- Pump port of a robot drive's stator room: it leads to the tool's fore-line and has a gauge branch on its side.
- Heights count from the drive's end cover.
- Foot: a socket 30 mm across and 4 deep, floor at 5, with a 24 mm bore below. The joint must be vacuum tight for good.
- Fore-line: KF25 to ISO 2861, facing away from the cover, at most 73 mm high. Its clamp ring needs room behind the flange.
- Gauge branch: a tube of 19.96 mm outside and 16 mm bore, square to the stem at height 33, joined for good.
- The stem's axis is 46 mm from the drive's, and everything must pass a 184 mm opening.
- One bar outside, under 0.1 mbar inside; up to 45 °C, baked at 70 °C.
- Quantity: 300 a year.

Two permanent, tight joints mean welding, so I choose 304. The stem is turned from hollow bar, which saves drilling out the 24 mm bore, and the branch's socket is milled across. After welding the tee is electropolished.

The bore matches the foot's, so there is no step between them. The tube is 29.96 mm outside and 3 mm thick. One bar gives only 0.1 x 15 / 3 = 0.5 MPa; the thickness serves the welds and the socket.

That socket is 20 mm across, with its floor 10.5 mm from the stem's axis. At the socket's sides the round tube's surface is only 11.2 mm from the axis, so a floor farther out than that would leave the branch unheld there.

The stem is 48 mm long and puts the KF25 face at 53 mm, well under the limit. Between the branch and the flange's 15° cone, 5.7 mm of plain tube stays free for the clamp ring.

CAD program (OpenSCAD, mm):

```openscad
// Tee stem. The stator room's pump port, KF25. z = 0 at its lower end, on the floor of the foot's socket, 5 above the end cover.

$fn = 96;

FIT = 0.04;
EDGE = 0.5;
RING_EDGE = 0.2;
KF25 = [40, 26.2];  // rim, recess
KF_RIM_T = 3;
KF_RECESS_H = 2.5;
KF_TAPER = 15;
TEE_H = 53;
TEE_FOOT_T = 9;
TEE_SOCKET_H = 4;
STEM_D = 30;
STEM_BORE = 24;
BRANCH_D = 20;
BRANCH_BORE = 16;
BRANCH_DROP = 20;
BRANCH_SEAT = 10.5;  // floor of the branch's socket, from the stem's axis
STEM_L = TEE_H - TEE_FOOT_T + TEE_SOCKET_H;

function toward(from, to, distance) = from + (to - from) / norm(to - from) * distance;

// The half section of a turned piece from its corners [diameter, z] or [diameter, z, chamfer].
module half_section(corners) {
    spots = [for (c = corners) [c[0] / 2, c[1]]];
    n = len(spots);
    polygon([
        for (k = [0 : n - 1])
            each len(corners[k]) == 3
                ? [for (j = [k + n - 1, k + 1]) toward(spots[k], spots[j % n], corners[k][2])]
                : [spots[k]]
    ]);
}

// Corners of an ISO 2861 flange with its face at z, from the tube round to the bore.
function kf_flange(port, tube_d, bore, z) =
    let (
        rim = port[0],
        recess = port[1],
        rise = (rim - tube_d) / 2 * tan(KF_TAPER),
        floor_z = z - KF_RECESS_H
    )
    [
        [tube_d, z - KF_RIM_T - rise],
        [rim, z - KF_RIM_T],
        [rim, z, RING_EDGE],
        [recess, z],
        [recess, floor_z],
        [bore, floor_z]
    ];

module drill(d, depth) {
    translate([0, 0, -depth])
        cylinder(d = d, h = depth);
}

difference() {
    rotate_extrude()
        half_section(concat(
            [[STEM_BORE, 0], [STEM_D - FIT, 0, EDGE]],
            kf_flange(KF25, STEM_D - FIT, STEM_BORE, STEM_L)
        ));

    translate([STEM_D / 2, 0, STEM_L - BRANCH_DROP])
        rotate([0, 90, 0]) {
            drill(BRANCH_BORE, STEM_D / 2);
            drill(BRANCH_D, STEM_D / 2 - BRANCH_SEAT);
        }
}
```
